This piece carries the front caster wheel of a household floor robot and swivels freely with it. Heights are from the floor, radii from the swivel axis.

It turns in a round well of radius 20, whose roof is at 31.1. A knurled steel stem, 4.0 in diameter, stands on the axis. It enters the piece between heights 25 and 30, where its collar begins, and must not work loose. The wheel is a barrel 23 in diameter and 16.6 long, on a 2.5 × 24 steel pin at height 11.5. It must trail far enough behind the axis to steer itself.

At worst the whole machine, 43 N, stands on this wheel. Hair and grit are normal, and sills up to 15 high pass underneath. Keep the piece at least 6 above the floor. We build 60,000 machines a year, with one caster each.

Trail is what makes the wheel follow, and the well limits it. With 0.7 of clearance the rim is 19.3 in radius. I set the trail at 5.5, which puts the end of the wheel's slot at 17.7 and leaves about 1.5 of rim.

The fork is one PC-ABS moulding. Its outside is a cone from radius 12.5 at height 7.5 to 19.1 at height 15, so a sill slides along it instead of catching an edge. Inside it is hollowed from above, leaving 2 round the slot and 2.1 over the wheel, so no thick lump sinks. The slot clears the wheel by about 0.6 at each side and 0.7 above it.

The stem is pressed into a 3.92 bore, 4.7 long behind its lead-in. At 43 N the moment is 43 × 5.5 = 236 N mm, and the pressure at the bore's ends is 6 × 236 / (4 × 4.7²) = 16 MPa, which PC-ABS takes. The wheel's pin is pressed into 2.48 holes, formed by two slides.

The part in FreeCAD (millimetres):

```python
"""Caster fork."""

import math

import FreeCAD as App
import Part
from FreeCAD import Vector

THIN = 1.8  # the fork's outer wall
DRAFT = 0.6  # degrees
CASTER_WELL = 20
TRAIL = 5.5
CASTER_R = 11.5
CASTER_W = 16.6
STEM_D = 4
STEM_FOOT = 25
STEM_COLLAR = 30
CASTER_PIN = (2.5, 24)


def mirrored(points):
    """A side's corners, and the other side's on the way back."""
    return [*points, *((x, -y) for x, y in points[::-1])]


def spun(*profile):
    """A profile of (radius, z) revolved about an upright axis."""
    points = [Vector(r, 0, z) for r, z in profile]
    face = Part.Face(Part.makePolygon(points + points[:1]))
    return face.revolve(Vector(0, 0, 0), Vector(0, 0, 1), 360)


def sharp_edges(part):
    """The outside corners of a part; a shallow crease is none."""
    found = []
    for edge in part.Edges:
        faces = [face for face in part.Faces if any(e.isSame(edge) for e in face.Edges)]
        if len(faces) != 2:
            continue
        middle = edge.valueAt((edge.FirstParameter + edge.LastParameter) / 2)
        first, second = [face.normalAt(*face.Surface.parameter(middle)) for face in faces]
        if math.degrees(first.getAngle(second)) > 25:
            # a step out along one face's normal and back along the other's leaves the part at an outside corner only
            if not part.isInside(middle + (first - second) * 0.01, 1e-6, False):
                found.append(edge)
    return found


def rounded(shape, r, mouth):
    """The shape with its outside corners rounded, but for those in the level of its mouth. Cut from a piece, it leaves round inside corners."""
    return shape.makeFillet(r, [edge for edge in sharp_edges(shape) if abs(edge.CenterOfMass.z - mouth) > 0.01])


def caster_slot(grown, z, r=2):
    """The slot's outline at a height, grown by an amount all round."""
    crown, side = CASTER_R + 0.7, CASTER_W / 2 + 0.65  # wide enough for the wheel's gate
    corners = mirrored([(crown, 3), (crown - 2.6, side), (2.6 - crown, side), (-crown, 3)])
    points = [Vector(x - TRAIL, y, z) for x, y in corners]
    normals = []
    for a, b in zip(points, points[1:] + points[:1]):
        along = b - a
        normals.append(Vector(along.y, -along.x, 0).normalize())
    arcs = []
    for i, corner in enumerate(points):
        before, after = normals[i - 1], normals[i]
        centre = corner - (before + after) * (r / (1 + before.dot(after)))
        middle = (before + after).normalize()
        arcs.append([centre + n * (r + grown) for n in (before, middle, after)])
    edges = []
    for arc, following in zip(arcs, arcs[1:] + arcs[:1]):
        edges.append(Part.Arc(*arc).toShape())
        edges.append(Part.LineSegment(arc[2], following[0]).toShape())
    return Part.Wire(edges)


def prism(grown, z0, z1):
    """The slot from z0 to z1; its walls close in by the draft angle on the way."""
    closing = (z1 - z0) * math.tan(math.radians(DRAFT))
    return Part.makeLoft([caster_slot(grown, z0), caster_slot(grown - closing, z1)], True, True)


rim, nose, seat = CASTER_WELL - 0.7, 7.5, (STEM_D - 0.08) / 2
roof = STEM_FOOT + 0.8

# the body with the stem's collar
body = spun((0, nose), (12.5, nose), (rim - 0.2, 15), (rim, roof), (0, roof))
height = STEM_COLLAR - STEM_FOOT
collar = Part.makeCone(4.3, 4.3 - height * math.tan(math.radians(DRAFT)), height, Vector(0, 0, STEM_FOOT))
fork = body.fuse(collar).removeSplitter()
collar_foot = [e for e in fork.Edges if abs(e.CenterOfMass.z - roof) < 0.01 and e.BoundBox.XMax < 5]
fork = fork.makeFillet(THIN / 2, collar_foot)
fork = fork.cut(spun((0, STEM_FOOT), (seat, STEM_FOOT), (seat, STEM_COLLAR - 0.3), (seat + 0.3, STEM_COLLAR), (0, STEM_COLLAR)))

# the bowl runs round the slot's walls and the collar, and is open at the top
bowl = rounded(spun((0, nose + THIN), (11.7, nose + THIN), (rim - 2, 15.7), (rim - 1.7, STEM_COLLAR), (0, STEM_COLLAR)), 3, STEM_COLLAR)
bowl = bowl.cut(prism(2, nose, STEM_COLLAR + 1)).Solids[0]
fork = fork.cut(rounded(bowl, THIN / 2, STEM_COLLAR))

fork = fork.cut(rounded(prism(0, nose - 0.5, 2 * CASTER_R + 0.7), THIN / 2, nose - 0.5))
fork = fork.cut(Part.makeCylinder((CASTER_PIN[0] - 0.02) / 2, 50, Vector(-TRAIL, -25, CASTER_R), Vector(0, 1, 0)))

result = fork
Part.show(result)
```
